- Ends a flat vacuum case and takes a removable bonnet, so the valve's works can be drawn out for service.
- Datum: the centre of the case's mouth.
- Case end: 90 × 26 mm outside, long edges rounded 1 mm, joined permanently and vacuum-tight.
- A carriage 83.6 mm wide and 19.9 mm high must pass through.
- Bonnet: 111 × 49 mm. Its 2 mm seal cord follows a 91 × 28 mm rectangle with R7 corners and needs a flat land.
- Bonnet screws: M4, in two rows 19 mm either side of centre, at +45, +3.4, −23 and −45 mm along the length. The bonnet may be fitted either way round.
- The mechanism pushes the bonnet off with up to 470 N.
- The bonnet may stick after a 150 °C bake and must come off without damage to the land.
- 300 needed yearly.

I mill this from 304 plate to the bonnet's outline, 111 × 49 mm, and 6.5 mm thick. The seal land is lapped.

A socket 4 mm deep takes the case end with 0.05 mm a side for brazing. The opening beyond it is 85 × 21 mm. That passes the carriage and leaves a 2.5 mm thick shelf, about 2.5 mm wide, for the case to stand on.

Turning the bonnet round mirrors its screw pattern, so I drill both patterns: twelve M4 threads at ±45, ±23 and ±3.4 mm. Eight are used at a time. Even if two of them took the mechanism's whole push, each would carry only 235 N. Two more M4 threads lie on the centreline at ±50.6 mm, outside the seal. Screws driven through them push a stuck bonnet off squarely, with no tool near the land.

The model, in CadQuery:

```python
"""Body flange. z = 0 is the face that the case enters, and z points toward the bonnet; the datum, the centre of the case's mouth, lies at z = 4, on the socket's floor."""

import cadquery as cq

SIDES = (1, -1)
WALL = 3
GAP = 20
CASE_W = 90
CASE_EDGE_R = 1
INNER_W = CASE_W - 2 * WALL
PLATE_L = 111
PLATE_W = 49
PLATE_T = 6.5
PLATE_R = 5
SOCKET_DEPTH, BRAZE_GAP = 4, 0.05
MOUTH = (INNER_W + 1, GAP + 1, 2)  # length, width and corner of the carriage's way in
SOCKET = (CASE_W + 2 * BRAZE_GAP, GAP + 2 * WALL + 2 * BRAZE_GAP, CASE_EDGE_R + BRAZE_GAP)
SCREW, SCREW_SINK, ROW_Y, CORNER_Z, MIDDLE_Z, INNER_Z, END_Z = 4, 4.8, 19, 45, 23, 3.4, 50.6
FOOT_SCREWS = [(z, s * ROW_Y) for z in (CORNER_Z, INNER_Z) for s in SIDES]
BONNET_SCREWS = [(-z, s * ROW_Y) for z in (MIDDLE_Z, CORNER_Z) for s in SIDES]
FLANGE_HOLES = sorted({(s * z, y) for z, y in [*FOOT_SCREWS, *BONNET_SCREWS, (END_Z, 0)] for s in SIDES})  # either way round; jacking holes at the ends


def rounded_block(length, width, corner, height):
    return (
        cq.Workplane("XY")
        .box(length, width, height, centered=(True, True, False))
        .edges("|Z")
        .fillet(corner)
    )


flange = (
    rounded_block(PLATE_L, PLATE_W, PLATE_R, PLATE_T)
    .cut(rounded_block(*MOUTH, PLATE_T))
    .cut(rounded_block(*SOCKET, SOCKET_DEPTH))
    .faces("<Z")
    .workplane(origin=(0, 0, 0))
    .pushPoints(FLANGE_HOLES)
    .cskHole(SCREW, SCREW_SINK, 90)
)

result = flange
```
